Two toothed belts run in the open side of a robot's forearm, and this part keeps fingers and oily dust away from them. It sits on a flat cast rim, up to 115 mm wide, that ends in a half circle of 56 mm radius round the wrist axis and runs back 254 mm from that axis, where it has narrowed to about 56 mm. Six M4 threads lie in the rim: 13 mm in front of the axis at ±47.5, then 102 mm behind it at ±51 and 217 mm behind at ±49. A turning screw head on the axis stands 20.6 mm above the rim; everything else stays under 18.5 mm, and what rises above the rim ends 39 mm in front of the axis and 212 mm behind it. It carries no load beyond a knock, must not feed a fire, and comes off for belt changes. The yearly need is 1,500.

A light, closed shell with a smooth outside, wanted 1,500 times a year, pays for an injection mould. ABS V0 takes knocks and puts itself out.

The shell's wall is 2.5 mm. Over the axis the shell stands 25 mm above the rim, so its inside is at 22.5 and clears the turning screw head by 1.9 mm. It falls to 6 mm at the tip of the nose and, from 185 mm behind the axis, to 4 mm at the rear end. Where the parts under it end, its inside is still at 21 mm in front and 19 mm behind. The sides lean inward from the rim, so the part leaves the mould in one straight pull. The flat tip of the nose, 12 mm wide and 6 mm high, leans inward by 1° too, inside and out, which is 0.1 mm over its height; square to the rim, it would have no draft and would scrape along the mould.

The six screws sit in wells, 9.2 mm wide, that open to the side. Each leaves 3 mm of plastic under the head, so short screws do and nothing stands proud. The wells' walls are 2 mm thick and meet the shell with a 1.25 mm radius inside, which avoids a sharp notch.

A sloping flat wall closes the rear end, with a 1.5 mm radius in its corner.

The part in CadQuery (millimetres):

```python
"""Belt cover. It lies on the rim, z = 0, with its rear end toward +x; the wrist axis is at x = -400, y = 0."""

import math
import cadquery as cq

FOREARM_L = 400
CLEAR = {2.5: 2.9, 3: 3.4, 4: 4.5, 5: 5.5, 8: 9, 12: 13.5}
COVER_WALL = 2.5
DRAFT = 1.5
COVER_SEAT, COVER_NOTCH = 3, 9.2  # plastic under a cover screw, and the recess round its head
COVER_FILLET, COVER_END_FILLET = COVER_WALL / 2, 1.5  # inside a cover: round its bosses, and along a flat wall


def polar(radius, angle):
    return radius * math.cos(math.radians(angle)), radius * math.sin(math.radians(angle))


Z = cq.Vector(0, 0, 1)
FOREARM_ROWS = [
    (-93, -60, 60, 60, 0, 2, 2), (-115, -60, 62, 60, 0, 2.15, 2.2), (-140, -61, 71, 60, 0, 2.6, 2.8), (-165, -63, 83, 60, 0, 3.2, 3.8), (-190, -64, 92, 60, 0, 3.7, 5),
    (-215, -65, 95, 60, 0, 4, 6), (-250, -65, 95, 59, 4, 4, 6), (-263, -61, 95, 59, 8, 4, 6), (-270, -50, 95, 59, 14, 4.2, 6), (-290, 0, 95, 58, 37, 5, 5.5),
    (-306, 39, 95, 58, 56, 6, 4.8), (-317, 53, 95, 57, 65, 6.5, 4.3), (-332, 57, 95, 57, 68, 7, 4), (-365, 57, 95, 56.5, 68, 7, 4)]
NOSE_R = 56
BELT_SEAM = 70  # the forearm's y at the rim of the cover
BELT_COVER_END = -146
BELT_COVER_TIP = -455.65  # just behind the form's square end, so that the drafted cut takes all of it
BELT_COVER_SCREWS = [(x, s * y, s * way) for s in (-1, 1) for x, y, way in ((-183, 49, 80), (-298, 51, 90), (-413, 47.5, 105))]


def eased(rows, count=28):
    """Rows at even steps, on curves that pass through the given ones and never overshoot them."""
    steps = [max(abs(v - u) for u, v in zip(a, b)) for a, b in zip(rows, rows[1:])]
    rates = [[(v - u) / h for u, v in zip(a, b)] for a, b, h in zip(rows, rows[1:], steps)]
    slopes = [rates[0], *([2 * p * q / (p + q) if p * q > 0 else 0 for p, q in zip(a, b)] for a, b in zip(rates, rates[1:])), rates[-1]]
    out = []
    for i in range(count):
        s, k = i * sum(steps) / (count - 1), 0
        while k < len(steps) - 1 and s > steps[k]:
            s, k = s - steps[k], k + 1
        t, h = s / steps[k], steps[k]
        out.append([(1 + 2 * t) * (1 - t) ** 2 * a + t * (1 - t) ** 2 * h * p + t * t * (3 - 2 * t) * b + t * t * (t - 1) * h * q
                    for a, b, p, q in zip(rows[k], rows[k + 1], slopes[k], slopes[k + 1])])
    return out


def quarter(end, ridge, height, fullness):
    """Control points of a quarter section, from the parting up to the ridge. Fullness 2 is an ellipse, 8 nearly square."""
    t = (2 ** (-1 / fullness) - 0.707) / 0.23
    handle, corner = 0.39 + 0.61 * t, 0.792 + 0.208 * t
    lean = min(math.tan(math.radians(DRAFT)) * abs(height) / (end - ridge).Length, 0.3) * min(abs(t) * 4, 1)
    return [ridge + (end - ridge) * (u * (1 - lean * v)) + Z * (height * v) for u, v in ((1, 0), (1, handle), (corner, corner), (handle, 1), (0, 1))]


def sculpted(rows, count=28):
    """A smooth body through upright sections. A row: both ends, depth, height, place of the ridge, fullness below and above."""
    wires = []
    for ax, ay, bx, by, low, high, share, a_low, b_low, a_high, b_high in eased(rows, count):
        a, b = cq.Vector(ax, ay, 0), cq.Vector(bx, by, 0)
        ridge = a + (b - a) * share
        arcs = quarter(a, ridge, high, a_high), quarter(b, ridge, high, b_high)[::-1], quarter(b, ridge, -low, b_low), quarter(a, ridge, -low, a_low)[::-1]
        wires.append(cq.Wire.assembleEdges([cq.Edge.makeBezier(points) for points in arcs]))
    return cq.Solid.makeLoft(wires)


def inset(rows, wall):
    """The rows of the room inside a sculpted body."""
    out = []
    for k, row in enumerate(rows):
        before, after = rows[max(k - 1, 0)], rows[min(k + 1, len(rows) - 1)]
        ways = [cq.Vector(after[i] - before[i], after[i + 1] - before[i + 1], 0) for i in (0, 2)]
        a, b = cq.Vector(row[0], row[1], 0), cq.Vector(row[2], row[3], 0)
        side = math.copysign(1, (ways[0] + ways[1]).cross(b - a).z)
        a = a + Z.cross(ways[0].normalized()) * (side * wall)
        b = b - Z.cross(ways[1].normalized()) * (side * wall)
        out.append((a.x, a.y, b.x, b.y, row[4] - wall, row[5] - wall, *row[6:]))
    return out


def trim(body, origin, normal, offset=0):
    """Cuts away all that lies on the side of a plane that its normal points to."""
    side = cq.Workplane(cq.Plane(origin, (0, 1, 0), normal)).workplane(offset=offset)
    return body.cut(side.box(2000, 2000, 1000, centered=(True, True, False)))


def forearm_form(wall=0):
    """The forearm's body, or the room inside it, turned so that the cover's rim is at z = 0."""
    rows = inset([(x, y0, x, y1, h, h, (ridge - y0) / (y1 - y0), n0, n1, n0, n1) for x, y0, y1, h, ridge, n0, n1 in FOREARM_ROWS], wall)
    last = rows[-1]
    for angle in (0, 15, 30, 45, 60, 72, 84):  # the nose ends round the wrist axis
        height, ahead = polar(NOSE_R - wall, angle)
        fall = (20 - wall) * math.sin(math.radians(angle)) ** 9
        rows.append((-FOREARM_L - ahead, last[1], -FOREARM_L - ahead, last[3] - fall, height, height, *last[6:]))
    form = cq.Workplane(obj=sculpted(rows, count=56))
    return form.rotate((0, 0, 0), (1, 0, 0), 90).translate((0, 0, -BELT_SEAM))


def recess(x, y, way, grow, floor):
    """The drafted well of a cover screw, open to one side."""
    dx, dy = polar(10, way)
    width = COVER_NOTCH + 2 * grow
    return (
        cq.Workplane("XY", origin=(0, 0, floor))
        .pushPoints([(x + dx, y + dy)])
        .slot2D(20 + width, width, way)
        .extrude(90, taper=-1)
    )


def across(edge):
    """Whether an edge runs across the cover, unlike the steep ones between the walls of a boss."""
    run = edge.endPoint() - edge.startPoint()
    return math.hypot(run.x, run.y) > 1


END_NORMAL = (1, 0, 0.2)
TIP_NORMAL = (-1, 0, math.tan(math.radians(1)))  # leans inward by 1 degree, for the mould

# what the cover's outside encloses
outside = trim(forearm_form(), (BELT_COVER_END, 0, 0), END_NORMAL)
outside = trim(outside, (0, 0, 0), (0, 0, -1))
for x, y, way in BELT_COVER_SCREWS:
    outside = outside.cut(recess(x, y, way, 0, COVER_SEAT))
outside = trim(outside, (BELT_COVER_TIP, 0, 0), TIP_NORMAL)

# the room inside, which ends at a flat wall with the corner rounded
inside = trim(forearm_form(COVER_WALL), (0, 0, -2), (0, 0, -1))
inside = trim(inside, (BELT_COVER_END - COVER_WALL, 0, 0), END_NORMAL)
inside = inside.faces(">X").edges("not <Z").fillet(COVER_END_FILLET)
inside = trim(inside, (0, 0, -1), (0, 0, -1))

# the screws' bosses, rounded where they meet the cover's skin
for x, y, way in BELT_COVER_SCREWS:
    inside = inside.cut(recess(x, y, way, 2, -2))
    around = cq.selectors.BoxSelector((x - 15, y - 15, -0.9), (x + 15, y + 15, 50))
    inside = inside.edges(around).filter(across).fillet(COVER_FILLET)

# cut last, since the bosses' fillets fail on a nose that is cut before them
inside = trim(inside, (BELT_COVER_TIP, 0, 0), TIP_NORMAL, -COVER_WALL)

holes = (
    cq.Workplane("XY", origin=(0, 0, -1))
    .pushPoints([(x, y) for x, y, way in BELT_COVER_SCREWS])
    .circle(CLEAR[4] / 2)
    .extrude(COVER_SEAT + 1)
)

result = outside.cut(inside).cut(holes)
```
